- 10,000 a year, for the closed end of a twin air cylinder; 0.6 MPa, indoors, oil mist.
- It must lead air from each corner passage to the opposite bore, without mixing the two.
- Datum: joint face; x from the middle, to the right seen from outside, y up from the body's base. Body end 80 x 46 mm.
- Passages at (±32.5, 37.5); bores at (±20, 22).
- A 1.9 mm plate closes the air ways, under a gasket squeezed to 1.2 mm. The plate has 15 mm radius round bores, 6 mm round passages. Plate and gasket are notched, 6.6 mm across, round the upper M6 screws. Plate holes at (16, 27) and (-16, 17); M2 screws at (0, 33.5) and (-3, 10.5); a 4 mm tab at x 4.5 reaches down to y 4.5.
- Seal under the plate: 7.8 mm wide loops, squeezed to 2 mm high.
- Body's M6 threads: (±14, 38.8), (±32, 7.2); 3 mm pins: (±24.5, 4), 4 mm proud.
- Switches, 4 mm round, pass at both sides, centred at x ±37.5, y 14.5 and 29.5.

Two air ways that must swap sides in one flat cover would normally cross. I run one at y 27 and the other at y 17, and the second goes round the end of the first. Curved channels like these are cheap to cast and slow to mill, so the cover is die-cast in A380, then faced, milled, drilled, tapped and nickel plated. The milling is for the plate's recess and the seal's step, whose walls have no draft.

The channels narrow with their draft, from 3.6 mm under the seal to 3 mm at the bottom, and reach 12 mm from the joint, which leaves a 3.5 mm floor. The recess for plate and gasket is 1.2 + 1.9 = 3.1 mm deep. Below it an 8 mm wide step, 2 mm deep, carries the seal.

A lightening pocket takes the plate's tab. Turned over, the tab meets a solid rib, so the plate can't go in wrong.

The rib between the channels, 6.4 to 7 mm, is thick for this casting and freezes late. It carries the seal, so I can't core it; a leak test has to catch any pores.

The part in build123d (millimetres):

```python
"""Far cover."""

import math
from build123d import *

WIDTH = 80
HEIGHT = 46
COVER_T = 15.5
BORE_X = 20
BORE_Z = 22
GALLERY_X = 32.5
GALLERY_Z = 37.5
GROOVE_X = 37.5
GROOVE_ZS = (14.5, 29.5)
EDGE, LEAD, TAP_SINK = 0.3, 0.5, 0.2  # broken edges, lead-in chamfers, and the countersink where a gasket lies close
PITCH = {2: 0.4, 4: 0.7, 5: 0.8, 6: 1, 8: 1.25, 12: 1.75, 14: 1.5}
TAP_DRILL = {2: 1.6, 4: 3.3, 5: 4.2, 6: 5, 8: 6.8, 14: 12.5}
DRILL_POINT = 140
TAP_LEAD, TAP_ROOM = 1.5, 1.6  # pitches: a bottoming tap goes this far past the full thread, and the drill this far past the tap
COVER_INSET, COVER_CORNER, COVER_EDGE, NOTCH_W = 0.3, 0.7, 0.8, 4.2
DRAFT, CORE_DRAFT = 1, 2.5
COVER_SCREWS = [(side * x, z) for x, z in ((14, 38.8), (32, 7.2)) for side in (-1, 1)]
COVER_HOLE_D, COVER_CBORE_D, COVER_CBORE_DEPTH = 6.4, 10.6, 6.2
COVER_PIN_X, COVER_PIN_Z, COVER_PIN_HOLE_D, COVER_PIN_DEPTH = 24.5, 4, 3.1, 4.8  # two pins in each end of the body keep the cover clear of the mounting face
CORE_DEPTH, SMALL_CORE_DEPTH, CORE_FILLET, POCKET_CORNER = 12, 9.5, 0.8, 1.8  # lightening pockets
FAR_TOP_POCKET = (20, 34.3)
SMALL_POCKET_W = 3.6
FAR_POCKETS = [(-14, 7, 14, 8), (11, 7, 20, 8), (0, 39.7, 13, 6.6), (-23.2, 41, 4.6, 4.6), (23.2, 41, 4.6, 4.6), (-26, 18.3, 9, 6.5), (-34.7, 22, 4.6, 7.6), (34.5, 22, 5, 7.6)]  # x, y, width, height
CHANNEL_W = 4
GASKET_ROOM = 1.2
GASKET_R = 15
GASKET_ARM_R = 6
GASKET_FILLET = 3
GASKET_PLAY = 0.2
PLATE_T = 1.9
PLATE_SEAT = GASKET_ROOM + PLATE_T
PLATE_SCREW = 2
PLATE_THREAD_DEPTH = 5
PLATE_SCREWS = [(0, BORE_Z + 11.5), (-3, BORE_Z - 11.5)]  # the lower one stands aside, so that the plate fits one way only
CROSS_X, CROSS_RISE, CROSS_TURN_X, CROSS_BEND = 16, 5, 26, 5
STEP_W = 8
STEP_DEPTH = 2
CORD_PLAY = 0.1
CORD_FILLET = 0.4
TIE_W = 2


def tan(degrees):
    return math.tan(math.radians(degrees))


def both(x, y):
    """A place and its mirror image across x = 0."""
    return [(-x, y), (x, y)]


BORES = both(BORE_X, BORE_Z)
GALLERIES = both(GALLERY_X, GALLERY_Z)
COVER_PINS = both(COVER_PIN_X, COVER_PIN_Z)


def turned(profile):
    """The solid that a list of (radius, z) sweeps about z."""
    with BuildPart(mode=Mode.PRIVATE) as solid:
        with BuildSketch(Plane.XZ):
            with BuildLine():
                Polyline(*profile, close=True)
            make_face()
        revolve(axis=Axis.Z)
    return solid.part


def blind_hole(d, depth, drill, drill_depth, mouth, flat=False):
    """A hole down from z = 0: countersunk to mouth, d wide to depth, and drilled on to a point or a flat floor."""
    sink, point = (mouth - d) / 2, 0 if flat else drill / 2 / tan(DRILL_POINT / 2)
    step = [(d / 2, -depth), (drill / 2, -depth)] if d > drill else []
    return turned([(0, 0), (mouth / 2, 0), (d / 2, -sink), *step, (drill / 2, -drill_depth), (0, -drill_depth - point)])


def tap_depth(pitch, depth):
    return depth + TAP_LEAD * pitch


def drill_depth(pitch, depth, room=TAP_ROOM):
    return tap_depth(pitch, depth) + room * pitch


def tapped_hole(thread, depth, sink=LEAD, flat=False, room=TAP_ROOM):
    pitch = PITCH[thread]
    return blind_hole(thread, tap_depth(pitch, depth), TAP_DRILL[thread], drill_depth(pitch, depth, room), thread + 2 * sink, flat)


def gasket_outline(grow=0.0):
    """Both bores with an arm to each gallery: the shape of the plate, and of the recess for it and the gasket."""
    with BuildSketch(mode=Mode.PRIVATE) as outline:
        with Locations((0, BORE_Z)):
            SlotCenterToCenter(2 * BORE_X, 2 * (GASKET_R + grow))
        for bore, gallery in zip(BORES, GALLERIES):
            SlotCenterPoint((Vector(bore) + Vector(gallery)) / 2, gallery, 2 * (GASKET_ARM_R + grow))
        roots = [v for v in outline.vertices() if abs(v.X) > BORE_X + 0.1 and abs(math.hypot(abs(v.X) - BORE_X, v.Y - BORE_Z) - GASKET_R - grow) < 1e-3 and v.Y > BORE_Z + 0.1]
        fillet(roots, GASKET_FILLET - grow)
    return outline.sketch


def cover_outline():
    """The body's outline, with a notch that lets the switches into each groove."""
    with BuildSketch(mode=Mode.PRIVATE) as outline:
        with Locations((0, HEIGHT / 2)):
            Rectangle(WIDTH - 2 * COVER_INSET, HEIGHT - 2 * COVER_INSET)
        fillet(outline.vertices(), COVER_CORNER + COVER_EDGE)
        for z in GROOVE_ZS:
            with Locations(*both(WIDTH / 2, z)):
                SlotCenterToCenter(WIDTH - 2 * GROOVE_X, NOTCH_W, mode=Mode.SUBTRACT)
    return outline.sketch


def cover_blank():
    """The drafted block with its cored screw holes."""
    seat = COVER_T - COVER_CBORE_DEPTH
    screw_hole = turned([(0, 0), (COVER_HOLE_D / 2, 0), (COVER_HOLE_D / 2 + seat * tan(CORE_DRAFT), seat), (COVER_CBORE_D / 2, seat),
                         (COVER_CBORE_D / 2 + COVER_CBORE_DEPTH * tan(CORE_DRAFT), COVER_T), (0, COVER_T)])
    with BuildPart(mode=Mode.PRIVATE) as blank:
        extrude(cover_outline(), COVER_T, taper=DRAFT)
        chamfer(blank.faces().sort_by(Axis.Z)[-1].edges(), COVER_EDGE)
        with Locations(*COVER_SCREWS):
            add(screw_hole, mode=Mode.SUBTRACT)
    return blank.part


def cover_pin_holes():
    """The holes for the body's two pins, drilled from the joint face."""
    hole = blind_hole(COVER_PIN_HOLE_D, COVER_PIN_DEPTH, COVER_PIN_HOLE_D, COVER_PIN_DEPTH, COVER_PIN_HOLE_D + 2 * EDGE)
    return [Plane((x, y, 0), z_dir=(0, 0, -1)) * hole for x, y in COVER_PINS]


def core(outline, depth):
    """Drafted pockets with rounded floors, from the joint face into a cover."""
    pockets = []
    for face in outline.faces():
        with BuildPart(mode=Mode.PRIVATE) as pocket:
            extrude(face, depth, dir=(0, 0, 1))
            draft(pocket.faces().filter_by(Plane.XY, reverse=True), Plane.XY, CORE_DRAFT)
            fillet(pocket.edges().group_by(Axis.Z)[-1], CORE_FILLET)
        pockets.append(pocket.part)
    return pockets


def crossovers(width):
    """The far cover's two channels: each leads from one gallery to the opposite bore."""
    lean = (GALLERY_X - BORE_X) / (GALLERY_Z - BORE_Z)
    high, low = BORE_Z + CROSS_RISE, BORE_Z - CROSS_RISE
    ways = [[GALLERIES[0], (-BORE_X - lean * CROSS_RISE, high), (CROSS_X, high)],
            [GALLERIES[1], (CROSS_TURN_X, BORE_Z + (CROSS_TURN_X - BORE_X) / lean), (CROSS_TURN_X, low), (-CROSS_X, low)]]
    with BuildSketch(mode=Mode.PRIVATE) as channels:
        for way in ways:
            with BuildLine():
                FilletPolyline(*way, radius=CROSS_BEND)
                offset(amount=width / 2)
            make_face()
    return channels.sketch


def seal_groove():
    """The room for the shaped seal, from the far cover's joint face to the step on which it lies."""
    with BuildPart(mode=Mode.PRIVATE) as groove:
        with BuildSketch():
            add(crossovers(STEP_W))
            with Locations((0, BORE_Z)):
                Rectangle(TIE_W + 1, 2 * CROSS_RISE)
        extrude(amount=PLATE_SEAT + STEP_DEPTH, dir=(0, 0, 1))
        fillet(groove.edges().group_by(Axis.Z)[-1], CORD_FILLET + CORD_PLAY)
    return groove.part


def far_cover_cores():
    """(outline, depth) of each cored room: the crossover channels and the lightening pockets."""
    with BuildSketch(mode=Mode.PRIVATE) as pockets:
        for x, y, width, height in FAR_POCKETS:
            with Locations((x, y)):
                RectangleRounded(width, height, POCKET_CORNER)
    with BuildSketch(mode=Mode.PRIVATE) as small:
        with Locations(*both(*FAR_TOP_POCKET)):
            Circle(SMALL_POCKET_W / 2)
    return [(crossovers(CHANNEL_W), CORE_DEPTH), (pockets.sketch, CORE_DEPTH), (small.sketch, SMALL_CORE_DEPTH)]


screw_hole = tapped_hole(PLATE_SCREW, PLATE_THREAD_DEPTH, TAP_SINK)
with BuildPart() as cover:
    add(cover_blank())
    for outline, depth in far_cover_cores():
        add(core(outline, depth), mode=Mode.SUBTRACT)
    extrude(gasket_outline(GASKET_PLAY), PLATE_SEAT, mode=Mode.SUBTRACT)
    add(seal_groove(), mode=Mode.SUBTRACT)
    add(cover_pin_holes(), mode=Mode.SUBTRACT)
    with Locations(*[Plane((x, y, PLATE_SEAT), z_dir=(0, 0, -1)) for x, y in PLATE_SCREWS]):
        add(screw_hole, mode=Mode.SUBTRACT)

result = cover.part
```
